A drawer chassis slides into a steel channel rail in a rack and needs centring sideways and carrying at the front. Four of these parts go into each product, two to a rail, above and below the middle: 12,000 a year.

Depths are from the front face of the rail's ears, heights from the rail's middle. The rail's 1.5 mm web has 3.5 mm holes at depths 47, 100, 153 and 206, height ±13.5, for M3 × 4 screws put in from outside. The lips' inner faces are at ±20.25. The chassis wall passes 3.5 mm from the web and should have about 0.5 mm of side play before the rail and chassis are painted.

The chassis has round runners, 7.1 mm in diameter, centred at ±6.6, ending 1 mm short of the web and coming to rest at depth 47. Between the upper and lower parts slides a bracket tongue, 20.4 high; behind 230 it widens. The lower part takes 150 N from the runner when someone leans on the open drawer. The technician may offer the chassis up a few millimetres off.

Filling 3.0 of the 3.5 mm gap gives the side play directly, so the part is a flat strip of 3 mm DC01 steel: laser-cut, drilled, tumbled and zinc plated. At 184 mm long it suits the tumbler.

Its inner edge lies at 10.5. That leaves 0.35 mm to the runner and 0.3 to the bracket's tongue. The runner overlaps the strip's thickness by 2 mm and rests level with the first screw, so the 150 N goes almost straight into a fastener.

The four holes are tapped M3, because the screws come from outside and there is no room for nuts. Each screw has 2.5 mm left for thread after passing the web.

The strip runs from depth 29 to 213, ending before the bracket widens. Its front inner corner is cut back 3 mm over 10 mm of length, which leads a misplaced runner in. Being flat with through holes, one shape turns over to serve all four places.

The model, in FreeCAD:

```python
"""Rail guide. Two in each rail centre the chassis and bear its runners; x runs along the rail"""

import FreeCAD as App
import Part
from FreeCAD import Vector

LEAF = 3
RAIL_SCREWS, RAIL_SCREW_Z = [47 + 53 * i for i in range(4)], 13.5
STRIP_Y = (29, 213)
STRIP_Z = (10.5, 18.5)

(y0, y1), (z0, z1) = STRIP_Y, STRIP_Z
outline = Part.makePolygon([
    Vector(y0, z0 + 3, 0),
    Vector(y0 + 10, z0, 0),
    Vector(y1, z0, 0),
    Vector(y1, z1, 0),
    Vector(y0, z1, 0),
    Vector(y0, z0 + 3, 0),
])
guide = Part.Face(outline).extrude(Vector(0, 0, LEAF))
screw_holes = [Part.makeCylinder(3 / 2, LEAF, Vector(y, RAIL_SCREW_Z, 0)) for y in RAIL_SCREWS]

result = guide.cut(screw_holes)
Part.show(result)
```
